- The disc turns with the wheel of a 700 kg electric car, and a floating caliper grips it.
- It sits on a round boss: centring diameter 107.7, flat seat out to 148, ten M8 threads on a 128 circle.
- The caliper's slot is 8 wide and clears a diameter of 264. The caliper reaches in to 92 from the axle.
- Braking torque up to 1 kN m. One stop from 59 km/h puts 33 kJ into a front disc.
- Speed up to 505 rpm.
- Used in rain, and left standing wet between runs.
- 80 a year.

A disc that stands wet must not rust under its pads, so I choose hardenable stainless 420 over cast iron. The blank is laser-cut from 8 mm plate, hardened to 38 HRC and ground on both faces to 7.6 mm. Grinding removes the warp from hardening, and the caliper's slot keeps 0.2 mm each side.

The outside is 260 mm and the bore 108 mm, a 0.3 mm clearance on the boss. Ten 9 mm holes take the screws: 1 kN m at 64 mm radius is 1.6 kN each, which the clamped joint carries by friction.

The disc weighs about 2.4 kg, so 33 kJ warms it by some 30 K. A plain solid disc is enough, without cooling vanes.

Thirty 8.5 mm holes in two staggered rings, on 212 and 236 mm, lie in the pads' track and let water escape.

The part in CadQuery (millimetres):

```python
"""Brake disc."""

import cadquery as cq

CLEAR = {3: 3.4, 4: 4.5, 5: 5.5, 6: 6.6, 8: 9, 10: 11, 12: 13}  # ISO 273 clearance holes
DISC_SCREWS = 10
DISC_D, DISC_BORE, DISC_Z, DISC_T, DISC_BOLTS = 260, 108, 18.4, 7.6, 128  # ground from 8 mm plate


def make_brake_disc():
    return (
        cq.Workplane("XY", origin=(0, 0, DISC_Z))
        .circle(DISC_D / 2)
        .circle(DISC_BORE / 2)
        .extrude(DISC_T)
        .faces(">Z")
        .workplane(origin=(0, 0, 0))
        .polarArray(DISC_BOLTS / 2, 0, 360, DISC_SCREWS)
        .hole(CLEAR[8])
        # they clear water from the pads
        .polarArray(212 / 2, 0, 360, 15)
        .hole(8.5)
        .polarArray(236 / 2, 12, 360, 15)
        .hole(8.5)
    )


result = make_brake_disc()
```
